The rear of a tubular motor housing on an underwater sonar mast has to be closed against 2 bar of fresh water, and opened again for service. Taking the tube's end as datum, its bore is 81.5 mm for the first 7 mm, narrows over 2 mm, and is 80 mm from there to 17. Outside it is 88.9 mm. Four M3 x 10 countersunk screws, evenly spaced, come in radially, 5 mm from the end. The motor's encoder, 22 mm across and on the tube's axis, stops 3.2 mm short of the end. The housing turns with the sonar, so weight counts. Fifty closures are needed a year.

Everything here is round about one axis, so I turn the cap from 6061-T6 bar, which is light and keeps the seal faces true to each other.

A lip of 88.9 x 8 mm sits on the tube's end, and a spigot reaches 15 mm in. Its O-ring groove starts 9.5 mm from the lip, in the 80 mm bore and beyond the screws, so water at the screw holes stays outside the seal. The spigot's root is thicker, to fit the wider mouth.

The four M3 threads are blind, 7 mm deep. They only locate the cap, since the water presses it on with 0.2 x 5,027 = 1.0 kN.

The encoder would hit a solid spigot. A well of 40 mm, 18 deep, gives it about 6 mm of room and leaves a 5 mm floor, where 2 bar causes only about 4 MPa.

The model, in CadQuery:

```python
"""Can cap. z = 0 is its outer face; the tube's end lies at z = 8, and the spigot points to +z."""

import cadquery as cq

PITCH = {3: 0.5, 4: 0.7, 5: 0.8, 6: 1, 8: 1.25, 10: 1.5, 12: 1.75, 16: 1.5, 18: 1.5, 20: 1.5, 24: 1.5}  # from M16 up: fine threads of ports and sockets
SLIP = 0.04
GROOVE_W = 2.65
GROOVE_H = 1.6
CAN_D = 88.9
CAN_BORE = 80
LIP = 8
SPIGOT = 15
CAN_SCREW = 5
CAN_MOUTH, MOUTH_L, MOUTH_RAMP = 81.5, 7, 2  # the O-ring passes the screw holes untouched
CAP_WELL = (40, 18)


def tapped(plane, d, depth):
    """A blind thread, and the tap drill two pitches deeper."""
    thread = plane.circle(d / 2).extrude(-depth)
    drill = plane.circle((d - PITCH[d]) / 2).extrude(-(depth + 2 * PITCH[d]))
    return thread.union(drill)


def groove(r, z):
    """Corners of an O-ring groove in a spigot of radius r, from z on."""
    floor = r + SLIP / 2 - GROOVE_H
    return [(r, z), (floor, z), (floor, z + GROOVE_W), (r, z + GROOVE_W)]


SPIGOT_R, ROOT_R = (CAN_BORE - SLIP) / 2, CAN_MOUTH / 2 - 0.05
SPIGOT_SEAL = 9.5  # from the lip to the O-ring's groove


def can_spigot(z):
    """Corners of a spigot for the can, from its lip at z to its end."""
    root = [(ROOT_R, z), (ROOT_R, z + MOUTH_L - 0.2), (SPIGOT_R, z + MOUTH_L + MOUTH_RAMP - 0.3)]
    end = [(SPIGOT_R, z + SPIGOT - 1), (SPIGOT_R - 1, z + SPIGOT)]
    return [*root, *groove(SPIGOT_R, z + SPIGOT_SEAL), *end]


def make_can_cap():
    rim = [(CAN_D / 2 - 1.5, 0), (CAN_D / 2, 1.5), (CAN_D / 2, LIP)]
    part = (
        cq.Workplane("XZ")
        .polyline([(0, 0), *rim, *can_spigot(LIP), (0, LIP + SPIGOT)])
        .close()
        .revolve(360, (0, 0), (0, 1))
        .faces(">Z")
        .workplane(origin=(0, 0, LIP + SPIGOT))
        .hole(*CAP_WELL)
    )
    screw = tapped(cq.Workplane("YZ", origin=(ROOT_R, 0, LIP + CAN_SCREW)), 3, 7)
    for k in range(4):
        part = part.cut(screw.rotate((0, 0, 0), (0, 0, 1), 90 * k))
    return part


result = make_can_cap()
```
